This part closes the inboard side of a motor wheel and carries one of its two bearings. Take the open face of the wheel hub as z = 0, with z positive into the hub.

The hub is 120 mm across, with a 108 mm bore and six M3 threads on a 114 mm circle. The fixed axle is 15 mm. It carries a 6002 bearing (15 × 32 × 9) whose inner ring rests on a shoulder at z = 3, and inboard of that runs a 15 × 26 × 7 shaft seal. An encoder ring, 56 to 66 mm across, is bonded to your inner face at z = 3. The axle's clamp block begins at z = -14 and doesn't turn.

The wheel can carry 340 N. Your bearing also stops it from moving outward along the axle. Wet floors and dust are normal. We need 1,600 a year.

Bearing, seal and pilot must run true to each other, so this is a turned part. I use 6061 bar: 1,600 a year doesn't justify a casting that would need the same seats turned afterwards. Powder coat protects the outside, with the seats masked.

A 4 mm flange, 120 mm across, takes the six screws. A pilot 3 mm high enters the 108 mm bore with 0.06 mm of play and centres the cover, so the screws only clamp.

Bearing and seal together are 16 mm long, more than flange and pilot offer. A 42 mm boss therefore runs inboard to z = -13, which leaves 1 mm to the clamp block. The bearing goes in from the hub side, into a seat 0.016 mm under 32 mm, because its outer ring turns with the wheel. It stops against the step down to the 26 mm seal bore. That step takes the outward thrust, so no retaining ring is needed.

The seal goes in from the other side, where a sharp edge could cut its rim and let water past. The 26 mm bore therefore opens with a lead-in chamfer at z = -13, 1 mm long and at 20° to the axis. Its mouth is 26.7 mm across, and 6 mm of plain bore remain to hold the seal.

The model, in OpenSCAD:

```openscad
// Hub cover.

$fn = 192;

eps = 0.01;

CLEAR_M3 = 3.4;  // clearance hole, ISO 273
HUB_D = 120;
HUB_BORE = 108;
HUB_SCREWS = 6;
HUB_SCREW_R = 57;
COVER_T = 4;
COVER_PILOT = 3;
COVER_BOSS = 13;
SEAL = [15, 26, 7];
B6002 = [15, 32, 9];
WHEEL_SEAT = B6002[1] - 0.016;  // N7, for the turning outer rings
SEAL_LEAD = [1, 20];  // the chamfer that leads the seal in: length, degrees to the axis

BEARING_Z = COVER_PILOT - B6002[2];

// Half sections: (radius, z)
COVER_OUTSIDE = [
    [20, -COVER_BOSS],
    [21, 1 - COVER_BOSS],
    [21, -COVER_T],
    [HUB_D / 2 - 0.5, -COVER_T],
    [HUB_D / 2, 0.5 - COVER_T],
    [HUB_D / 2, 0],
    [HUB_BORE / 2 - 0.03, 0],
    [HUB_BORE / 2 - 0.03, COVER_PILOT - 0.5],
    [HUB_BORE / 2 - 0.53, COVER_PILOT]
];
COVER_INSIDE = [
    [16.5, COVER_PILOT],
    [WHEEL_SEAT / 2, COVER_PILOT - 0.5],
    [WHEEL_SEAT / 2, BEARING_Z],
    [SEAL[1] / 2, BEARING_Z],
    [SEAL[1] / 2, SEAL_LEAD[0] - COVER_BOSS],
    [SEAL[1] / 2 + SEAL_LEAD[0] * tan(SEAL_LEAD[1]), -COVER_BOSS]
];

// Places its children evenly around Z.
module ring(count, radius, start = 0) {
    for (k = [0 : count - 1])
        rotate([0, 0, start + k * 360 / count])
            translate([radius, 0, 0])
                children();
}

module cover() {
    difference() {
        rotate_extrude()
            polygon(concat(COVER_OUTSIDE, COVER_INSIDE));

        ring(HUB_SCREWS, HUB_SCREW_R)
            translate([0, 0, -COVER_T - eps])
                cylinder(d = CLEAR_M3, h = COVER_T + 2 * eps);
    }
}

cover();
```
